- Anchors the foot of a gear pin in the plastic deck of a servo.
- The pin is hardened steel, 2.0 across. It is pressed in from above and must neither turn nor lift.
- Room: a round boss of glass-filled nylon, 5.5 across and 2.4 deep from its top face, closed below.
- A gear turns on the pin, 0.05 above the boss's top face; nothing may stand above that face.
- The gears pull the pin sideways with up to 100 N at stall, in both directions.
- Moulded holes here vary by 0.035 either way on the diameter.
- 50,000 a year.

Pressed straight into nylon, the pin would bear on it with 100 N / (2.0 x 1.8) = 28 MPa. A bush 3.5 across lowers that to 16 MPa and, with a knurl of 3.6 over its crests, still leaves a 0.95 wall in the boss. Its length of 1.8 leaves a 0.6 floor beneath, which also stops the pin.

It is turned from C360 brass bar. The outside is turned to 3.5 and rolled with a straight knurl of 24 ridges while the bar is still solid, so that it bites into the plastic although the moulded hole varies, and a 0.2 chamfer at the lower end starts it straight. The bore is reamed to 1.99, which grips the 2.0 pin by 0.01. A 90° countersink at the top guides the pin in during pressing.

The hole is moulded at 3.47 and can come out at 3.505, where a smooth 3.5 outside is 0.005 loose: bush and pin could then turn and lift. The knurl therefore measures 3.6 over the crests, which bites by at least 0.095 on the diameter.

The model, in CadQuery:

```python
"""Deck bush, from its lower end at z = 0; its top lies flush with the boss's top face."""

import cadquery as cq

RUN = 0.01
RELIEF = 0.2
PIN_D = 2.0
PIN_PRESS_D = PIN_D - RUN
BUSH_D = 3.6  # over the crests of the knurl, which is rolled on a 3.5 outside
KNURL_RIDGES = 24
KNURL_DEPTH = 0.15
BUSH_L = 1.8
bore_d = PIN_PRESS_D

bush = cq.Workplane("XY").circle(BUSH_D / 2).extrude(BUSH_L).faces("<Z").edges().chamfer(RELIEF)

# 90° grooves between the ridges of the knurl
grooves = (
    cq.Workplane("XY")
    .polarArray(BUSH_D / 2, 180 / KNURL_RIDGES, 360, KNURL_RIDGES)
    .polygon(4, 2 * KNURL_DEPTH)
    .extrude(BUSH_L)
)

result = (
    bush.cut(grooves)
    .faces(">Z")
    .workplane(origin=(0, 0, BUSH_L))
    .cskHole(bore_d, bore_d + 2 * RELIEF, 90)
)
```
